Lower half of the camera unit under a drone's nose; 100,000 a year. Datum: seam with the lid z = 0, centre line x = 0, y rearward. The ground is at z -19.2.

- Tilting head: axis at y -5, z 0; 21.2 mm wide, underside 7.7 mm below the axis. Trunnions 4 mm, ends at x ±14.7, with 4 x 1 mm O-rings at x ±12.7.
- A snout on the head, 4 mm high, ends 9 mm behind the axis. Stop the head when level and at 60° down; fingers push it.
- Ribbon from the head: 12.5 mm wide.
- Video board: 25.8 x 42 x 0.8 mm, y 15.5 to 57.5, underside at z -4.5, 1.5 W.
- Downward camera: 8 x 8 mm, lens 5.6 mm wide and 0.9 mm long, at y 65.
- Belly pilots: (±12.4, 12.2) and (±12.4, 68.8). Lid pilots: (±13.8, 3.6). All for 1.4 mm screws.

Splitting the unit on the tilt axis makes each trunnion bearing two half bores. The head is laid in from above, and the mould needs no side slides.

Each half bore has a groove, 5.6 mm across for the full circle. It squeezes the 1 mm O-ring by 0.2 mm, and that friction holds the view. Screws close to the bores keep the two halves shut on the rings.

Both stops are moulded in. A 13 mm wide tongue slopes at 60°, so the tilted head lies flat on it instead of on an edge. A rib on the tongue stands 0.03 mm under the level snout.

The box is ABS with 1.0 mm walls and only 6.7 mm deep. Its round cheeks reach 7.7 mm down, which leaves 11.5 mm to the ground. Two rails carry the board above seven vent slots. A square pocket locates the downward camera, whose lens ends 0.1 mm inside the floor: a flat surface misses it, but grit and fingertips can still reach it. Four columns take the screws up to the belly.

The model, in build123d:

```python
"""Camera box."""

import math
from build123d import *

WALL = 1.0
DRAFT = 1.0
RIB_DRAFT = 0.6
PLAY = 0.1
CLEAR = 1.6
HEAD_ROOM = 3.1
COLUMN = 5.2
RING_CORD, RING_SQUEEZE = 1.0, 0.2
TILT = 60.0
TILT_Y = -5.0  # the axis lies in the front of the cheeks, so that the bezel stays 2 above the ground at full tilt
HEAD_H = 15.4
SNOUT_L, SNOUT_H = 9.0, 4.0  # leads the ribbon out of the head, and stops the head level
CHEEK_Y, CHEEK_R, CHEEK_IN, CHEEK_OUT = -1.2, 7.7, 10.9, 17.8
TRUNNION_D, TRUNNION_END, RING_X = 4.0, 14.7, 12.7  # with O-rings 4 x 1
CHEEK_SCREWS, CHEEK_SEAT = [(13.8, 3.6), (-13.8, 3.6)], -2.2  # they keep the rings squeezed
BOX_HALF = 15.2
BOX_FRONT = 9.0
BOX_REAR = 72.0
BOX_DEPTH = 6.7
BOX_SCREWS = [(x, y) for x in (12.4, -12.4) for y in (BOX_FRONT + 3.2, BOX_REAR - 3.2)]
RIBBON_W, STOP_HALF = 13.0, 6.5
VIDEO_FRONT = 15.5
VIDEO_REAR = 57.5
VIDEO_Z = -4.5
FLOW_Y, FLOW_W, FLOW_LENS_D = 65.0, 8.0, 5.6  # downward camera


def tan(degrees):
    return math.tan(math.radians(degrees))


def outline(corners, inset=0.0, z=0.0):
    """A closed wire through corners (x, y) or (x, y, radius), moved inward by inset."""
    spots, turns, edges = [Vector(c[0], c[1], z) for c in corners], [], []
    way = math.copysign(1, sum(a.X * b.Y - b.X * a.Y for a, b in zip(spots, spots[1:] + spots[:1])))
    for k, (p, corner) in enumerate(zip(spots, corners)):
        a, b = (p - spots[k - 1]).normalized(), (spots[(k + 1) % len(spots)] - p).normalized()
        turn = math.atan2(a.cross(b).Z, a.dot(b))
        p = p + Vector(-a.Y - b.Y, a.X + b.X) * (way * inset / (1 + a.dot(b)))
        r = max(corner[2] - inset * way * math.copysign(1, turn), 0.15) if corner[2:] else 0
        run = r * math.tan(abs(turn) / 2)
        turns.append((p - a * run, p + (b - a).normalized() * r * (1 / math.cos(turn / 2) - 1), p + b * run))
    for (start, middle, end), after in zip(turns, turns[1:] + turns[:1]):
        if (end - start).length > 1e-6:
            edges.append(Edge.make_three_point_arc(start, middle, end))
        if (after[0] - end).length > 1e-6:
            edges.append(Edge.make_line(end, after[0]))
    return Wire(edges)


def rect(x0, x1, y0, y1, r=0):
    return [(x, y, r) if r else (x, y) for x, y in ((x0, y0), (x1, y0), (x1, y1), (x0, y1))]


def centred(w, h, r=0, at=(0, 0)):
    return rect(at[0] - w / 2, at[0] + w / 2, at[1] - h / 2, at[1] + h / 2, r)


def prism(corners, z0, z1, draft=DRAFT, inset=0.0, lead=0.0, bevel=0.0):
    """A drafted prism that has its size at z0 and narrows toward z1. It starts lead before z0, and ends in a bevel."""
    way = math.copysign(1, z1 - z0)
    steps = [(z0 - way * lead, 0), *([(z1 - way * bevel, 0), (z1, bevel)] if bevel else [(z1, 0)])]
    return Solid.make_loft([outline(corners, inset + (z - z0) * way * tan(draft) + more, z) for z, more in steps], ruled=True)


def pin(d, z0, z1, at=(0, 0), draft=RIB_DRAFT):
    """A round boss or core pin of diameter d at z0, which narrows toward z1."""
    plane, length = Plane((*at, z0), z_dir=(0, 0, z1 - z0)), abs(z1 - z0)
    return Solid.make_cone(d / 2, d / 2 - length * tan(draft), length, plane) if draft else Solid.make_cylinder(d / 2, length, plane)


def block(x0, x1, y0, y1, z0, z1):
    return Solid.make_box(abs(x1 - x0), abs(y1 - y0), abs(z1 - z0), Plane((min(x0, x1), min(y0, y1), min(z0, z1))))


def along_x(corners, x0, x1):
    """A prism between x0 and x1, with corners (y, z)."""
    return Plane.YZ * prism(corners, x0, x1, 0)


def both_sides(*solids, about=Plane.YZ):
    return [*solids, *(s.mirror(about) for s in solids)]


def trunnion(d, x0, x1):
    return Solid.make_cylinder(d / 2, x1 - x0, Plane.YZ.offset(x0))


def cheek(way):
    """One half of a round cheek, above (1) or below (-1) the tilt axis."""
    step = CHEEK_OUT - 1.2
    barrel = trunnion(2 * CHEEK_R, CHEEK_IN - 1, step + 1) & prism(rect(CHEEK_IN, step, -9, 9), 0, way * 9, RIB_DRAFT)
    disc = trunnion(2 * CHEEK_R - 1.8, step - 1, CHEEK_OUT + 1) & prism(rect(step - 1, CHEEK_OUT, -9, 9), 0, way * 9, DRAFT)
    barrel, disc = (part & Solid.make_cone(r + 9, r - 1, 10, Plane.YZ.offset(x - 9.5)) for part, r, x in ((barrel, CHEEK_R, step), (disc, CHEEK_R - 0.9, CHEEK_OUT)))  # chamfers
    return Pos(0, CHEEK_Y) * barrel.fuse(disc)


def cheek_hollows(way):
    """A cheek's pockets, its half bore and the groove of its O-ring."""
    screw, axis = CHEEK_SCREWS[0][1], Pos(0, TILT_Y)
    pocket = Pos(0, CHEEK_Y) * trunnion(2 * (CHEEK_R - WALL), CHEEK_IN, CHEEK_OUT) & prism(rect(CHEEK_IN + 1.1, CHEEK_OUT - 2.2, -9, 9), 0, way * 9, RIB_DRAFT, lead=1)
    pocket -= [prism(land, 0, way * 9, -RIB_DRAFT, lead=2) for land in (rect(CHEEK_IN, RING_X + 1.6, -10, TILT_Y + 3.8), rect(CHEEK_IN, CHEEK_OUT, screw - 2.4, 9))]
    return both_sides(*pocket.solids(), axis * trunnion(TRUNNION_D + 0.25, CHEEK_IN - 1, TRUNNION_END + 0.25), axis * trunnion(TRUNNION_D + 2 * (RING_CORD - RING_SQUEEZE), RING_X - 0.7, RING_X + 0.7))


def box_outline():
    return rect(-BOX_HALF, BOX_HALF, BOX_FRONT, BOX_REAR, 2.5)


def ribbon_notch():
    return prism(centred(RIBBON_W + 1, 3, at=(0, BOX_FRONT + 0.5)), VIDEO_Z + 1, 2, -DRAFT)


floor = -BOX_DEPTH + WALL
stop = lambda z: TILT_Y + (HEAD_H / 2 + z * math.cos(math.radians(TILT))) / math.sin(math.radians(TILT))  # the tilted head's underside at height z
with BuildPart() as box:
    add(prism(box_outline(), 0, -BOX_DEPTH, bevel=0.6))
    add(both_sides(cheek(-1), prism(rect(CHEEK_IN + 0.2, BOX_HALF - 0.3, CHEEK_Y + CHEEK_R - 2.5, BOX_FRONT + 3), 0, -4.5)))
    # both stops of the head: a tongue for the full tilt, and on it a rib under the snout
    add(along_x([(stop(-BOX_DEPTH), -BOX_DEPTH), (BOX_FRONT + 1, -BOX_DEPTH), (BOX_FRONT + 1, -3.8), (BOX_FRONT - 0.8, -3.8), (stop(-5.2), -5.2)], -STOP_HALF, STOP_HALF))
    add(prism(centred(2 * STOP_HALF - 2, 1.1, at=(0, TILT_Y + SNOUT_L - 0.6)), -SNOUT_H / 2 - 0.03, -6, -DRAFT))
    # the inside
    add(prism(box_outline(), 0, floor, inset=WALL, lead=1).cut(*(pin(COLUMN - 0.4, 0, -BOX_DEPTH, at, -DRAFT) for at in BOX_SCREWS)), mode=Mode.SUBTRACT)
    add([*cheek_hollows(-1), ribbon_notch()], mode=Mode.SUBTRACT)
    add(both_sides(block(7, 8, VIDEO_FRONT + 1, VIDEO_REAR - 1, floor - 0.5, VIDEO_Z - 0.05)))
    add(prism(centred(FLOW_W + 2.1, FLOW_W + 2.1, at=(0, FLOW_Y)), floor, floor + 1.2) - block(-FLOW_W / 2 - PLAY, FLOW_W / 2 + PLAY, FLOW_Y - FLOW_W / 2 - PLAY, FLOW_Y + FLOW_W / 2 + PLAY, floor - 1, 0))
    add(pin(FLOW_LENS_D + 0.2, -BOX_DEPTH, floor, (0, FLOW_Y), 0), mode=Mode.SUBTRACT)
    for at in BOX_SCREWS:
        add([pin(HEAD_ROOM - 0.2, -WALL, -BOX_DEPTH - 1, at, -RIB_DRAFT), pin(CLEAR, -WALL, 1, at, 0)], mode=Mode.SUBTRACT)
    add([pin(HEAD_ROOM - 0.2, CHEEK_SEAT, -CHEEK_R - 1, at, -DRAFT) + pin(CLEAR, CHEEK_SEAT, 1, at, 0) for at in CHEEK_SCREWS], mode=Mode.SUBTRACT)
    add([prism(centred(9, 1.6, 0.8, (0, y)), -BOX_DEPTH, floor, 0) for y in range(22, 55, 5)], mode=Mode.SUBTRACT)

result = box.part
```
